In a robot joint's safety brake, a pin drops into the path of a catch piece that spins with the motor. The catch piece then stops dead and slips between two friction washers while the motor runs down.

Mating parts, from the motor's axis:
- Axle, 19.96 mm diameter; the catch piece must turn freely on it.
- Two dry friction washers, 40 mm outside and 20.2 mm inside, pressing from both sides with up to 412 N.
- A hardened pin of 4 mm diameter, parallel to the axis at 26 mm radius. It travels 3 mm, of which 2 mm can overlap the catch piece.
- A fixed block begins at 28.5 mm radius.

The slip torque reaches 5.8 Nm and the speed 3,000 rpm. The faces run dry and oil would spoil them. The pin should find a gap within a sixth of a turn. 24,000 pieces are needed each year.

A sixth of a turn means six lobes. Their ends lie 27.5 mm from the axis, past the pin's centre; the rounded corners swing at 27.7 mm, 0.8 mm short of the fixed block. Each is 9 mm wide, leaving about 18 mm between lobes at the pin for its 4 mm diameter.

At 5.8 Nm the pin pushes with 5.8 / 0.026 = 223 N. About 6 mm from the root, a lobe 9 mm wide and 2 mm thick bends at 223 × 6 / 27 = 50 MPa. The 2 mm thickness uses the pin's whole overlap. Impact and wear at the edges matter more than this stress, so the steel is 420 stainless, hardened. It also stays free of rust without oil or coating.

The body nearly matches the 40 mm washers: between the lobes its edge runs straight, 19.1 mm from the axis at the middle, so the washers overhang it there by up to 0.9 mm. The 20.2 mm bore runs free on the axle. Lobe roots are rounded by 2 mm, tips by 1 mm.

A flat piece in this number suits a compound die, which cuts bore and outline in one stroke and keeps them concentric.

CAD program (FreeCAD, mm):

```python
"""Brake star."""

import math
import FreeCAD as App
import Part
from FreeCAD import Vector

TAIL_R = 10
STAR = 2
BRAKE_PLAY = 0.1
STAR_ROOT_R = 20
STAR_TIP_R = 27.5
STAR_LOBE = 9
STAR_LOBES = 6


def corners(profile):
    """A closed profile of (x, y, radius) with its corners rounded: the start, middle and end of each arc."""
    path = []
    for before, here, after in zip(profile[-1:] + profile[:-1], profile, profile[1:] + profile[:1]):
        p = Vector(here[0], here[1], 0)
        u = (Vector(before[0], before[1], 0) - p).normalize()
        v = (Vector(after[0], after[1], 0) - p).normalize()
        half = u.getAngle(v) / 2
        back = here[2] / math.tan(half)
        middle = p + (u + v).normalize() * (here[2] / math.sin(half) - here[2])
        path.append((p + u * back, middle, p + v * back))
    return path


def outline(profile):
    """The face of a profile in the XY plane."""
    path, edges = corners(profile), []
    for previous, (a, middle, b) in zip(path[-1:] + path[:-1], path):
        edges.append(Part.LineSegment(previous[2], a).toShape())
        edges.append(Part.Arc(a, middle, b).toShape())
    return Part.Face(Part.Wire(edges))


def star_outline():
    root_x = math.sqrt(STAR_ROOT_R**2 - (STAR_LOBE / 2) ** 2)
    lobe = [
        (root_x, -STAR_LOBE / 2, 2),
        (STAR_TIP_R, -STAR_LOBE / 2, 1),
        (STAR_TIP_R, STAR_LOBE / 2, 1),
        (root_x, STAR_LOBE / 2, 2),
    ]
    return [p for k in range(STAR_LOBES) for p in swung(lobe, 360 * k / STAR_LOBES)]


def swung(points, angle):
    c, s = math.cos(math.radians(angle)), math.sin(math.radians(angle))
    return [(x * c - y * s, x * s + y * c, r) for x, y, r in points]


star = outline(star_outline()).extrude(Vector(0, 0, STAR))
star = star.cut(Part.makeCylinder(TAIL_R + BRAKE_PLAY, STAR + 2, Vector(0, 0, -1)))

result = star
Part.show(result)
```
